- Front and sides of the housing over a lift motor on top of a sprayer's mast.
- Datum: the mast's middle, its front face, and the top of its two posts.
- The posts are 300 mm wide outside. On each side sits an M5 threaded insert, 38.1 mm behind the front face and 22 mm below the top, with a head 0.5 mm proud.
- Screw heads of a pleated cover stand 0.7 mm in front of the face. That cover begins 46 mm below the top.
- The motor reaches 77.5 mm above the top; its plug reaches 96 mm behind the face.
- A separate sheet closes top and back: underside 88.5 mm above the posts, inner face 100 mm behind the front.
- Load: own weight and knocks. Dripping water.
- Make 30 a year.

Three walls that meet at two upright edges are one blank with two bends, so the cap is a U of 1.52 mm DC01 sheet, laser-cut and bent. It is 134.5 mm high, from the start of the pleated cover to the closing sheet.

Inside it has 0.7 mm of play on each side of the posts. Paint and bends use some of that, and the inserts' heads take 0.5 mm. The screws then pull the walls onto these heads instead of bending them to the posts. In front, 1.5 mm of clearance passes the cover's screw heads.

The sides run 100 mm back, 4 mm past the motor's plug. Their upper rear corners are cut off by 2 mm to clear the closing sheet's bend. One 5.5 mm hole in each side takes the screw. The edges stay plain for welding.

The part in CadQuery (millimetres):

```python
"""Cap. x = 0 is the mast's middle and y = 0 its front face, with y to the rear; z = 0 is the cap's lower edge, 46 below the top of the posts.
The heights in MAST_TOP, CAP_BOTTOM and CAP_SCREW count from the ground, where the posts end at 1560."""

import cadquery as cq

SHEET = 1.52
CLEAR = {3: 3.4, 4: 4.5, 5: 5.5, 6: 6.6, 8: 9, 10: 11, 12: 13.5, 16: 17.5}
MAST_WIDE = 300
MAST_DEEP = 76.2
MAST_TOP = 1650
CAP_BOTTOM = 1514
CAP_DEEP = 100
CAP_SCREW = (MAST_DEEP / 2, 1538)

CAP_PLAY = 0.7  # on either side of the posts, for the powder coat and the bends; the screws seat the cap on the rivet nuts' heads
CAP_HALF, CAP_FRONT, CAP_HIGH = MAST_WIDE / 2 + CAP_PLAY + SHEET, -SHEET - 1.5, MAST_TOP - SHEET - CAP_BOTTOM

screw_holes = (
    cq.Workplane("YZ", origin=(-CAP_HALF, 0, 0))
    .center(CAP_SCREW[0], CAP_SCREW[1] - CAP_BOTTOM)
    .circle(CLEAR[5] / 2)
    .extrude(2 * CAP_HALF)
)

cap = (
    cq.Workplane("XY", origin=(0, CAP_FRONT, 0))
    .box(2 * CAP_HALF, CAP_DEEP - CAP_FRONT, CAP_HIGH, centered=(True, False, False))
    .edges("|Z and <Y")
    .fillet(2 * SHEET)
    .faces("|Z or >Y")
    .shell(-SHEET)  # inside radii are one thickness
    .faces(">Y")
    .edges(">Z")
    .chamfer(2)
    .cut(screw_holes)
)

result = cap
```
